When a circuit breaker opens under fault, an arc burns between its moving arm and this stationary conductor, which must also lead the arc away. Datum: the centre of the underside of the 4 x 4 mm silver-alloy tip that is brazed on top; X forward, Y up.
- The arm comes from a pivot 22 mm ahead and presses on the tip with 6 N. The current in the conductor must run opposite to that in the arm, so that the arc is blown backward.
- A case boss of 5.9 mm diameter, centred at (2.7, -4.15), can carry the part, together with a case rib 1.2 mm thick that runs under the tip from X 2.7 back to X -2.5, its top at Y -1.2.
- A coil's 2.2 mm lead lies crosswise with its centre at (8.25, -8.15), to be welded on from the front.
- Twelve splitter plates stand below. The foremost has its front face at X 1.1, from Y -9.2 to -24.8, and a case wall begins at X 3.8. The arc's foot must get from the tip to the space between them.
- 32 A continuous, faults to 6,000 A. Yearly quantity: 2 million.

One copper strip, 1.2 x 7.6 mm, is contact support, current loop and arc horn together. It is formed from slit strip, so it has one thickness and leaves almost no scrap.

From the coil's lead the strip rises, then runs backward under the tip. The current there is opposite to the arm's, and the two push the arc backward. The top stays flat under the whole tip and rests on the case boss and the rib behind it, which take the arm's blows.

Behind the tip the strip folds under itself with a 1.4 mm inside radius. The fold ends 5.8 mm behind the tip's centre. It gives the arc's foot a smooth way round and down, without a cut edge to stick on. The strip then slants forward and drops as a straight horn, 1.4 mm in front of the first splitter plate and down to the plates' lower end, so the arc can enter them along their full height.

The section of 9.1 mm² carries 32 A at 3.5 A/mm².

CAD program (OpenSCAD, mm):

```openscad
// Fixed contact. X forward, Y up, Z across.
// The places below are measured in the whole breaker, where the brief's datum is TIP_AT.
// The part is built about the middle of the strip's end at the coil's lead; from there the datum lies at (-6.55, 9.15).

$fn = 96;

STRIP_T = 1.2;
STRIP_W = 7.6;
HORN_R = 1.4;
CORE_X = 37;
YOKE_Y = [-19.4, -3];
COIL_WIRE = 2.2;
COIL_R = 5.25;
COIL_TURNS = 5;
COIL_PITCH = 2.3;
TIP_AT = [23.5, 2.7];
COIL_L = COIL_TURNS * COIL_PITCH;
COIL_Y = (YOKE_Y[0] + YOKE_Y[1] - COIL_L) / 2;
LEAD_X = CORE_X - COIL_R - (COIL_WIRE + STRIP_T) / 2;
HORN_X = 26.6;
HORN_Y = TIP_AT[1] - STRIP_T / 2;
FIXED_CONTACT = [
    [LEAD_X, COIL_Y + COIL_L - 1],
    [LEAD_X, HORN_Y],
    [13.5, HORN_Y],
    [HORN_X, -6.3],
    [HORN_X, -22]
];

function unit(v) = v / norm(v);
function left(v) = [-v[1], v[0]];

// Arc around the corner b between a and c, shifted to the left of the path by d.
function bend(a, b, c, radius, d) =
    let (
        u = unit(b - a),
        v = unit(c - b),
        s = sign(u[0] * v[1] - u[1] * v[0]),
        turn = acos(u * v),
        centre = b + unit(v - u) * radius / cos(turn / 2),
        start = atan2(u[1], u[0]) - s * 90,
        steps = ceil($fn * turn / 360)
    )
    [for (i = [0 : steps])
        let (angle = start + s * turn * i / steps)
        centre + (radius - s * d) * [cos(angle), sin(angle)]];

// The path with rounded corners, shifted to its left by d.
function side(points, radius, d) =
    let (n = len(points))
    [
        points[0] + d * left(unit(points[1] - points[0])),
        for (i = [1 : n - 2])
            each bend(points[i - 1], points[i], points[i + 1], radius, d),
        points[n - 1] + d * left(unit(points[n - 1] - points[n - 2]))
    ];

// A face of even thickness t along the points, with inside radius r at the corners.
module band(points, t, r) {
    one = side(points, r + t / 2, t / 2);
    other = side(points, r + t / 2, -t / 2);
    polygon(concat(one, [for (i = [len(other) - 1 : -1 : 0]) other[i]]));
}

module bent(line, t, width, r) {
    linear_extrude(height = width, center = true)
        band([for (point = line) point - line[0]], t, r);
}

bent(FIXED_CONTACT, STRIP_T, STRIP_W, HORN_R);
```
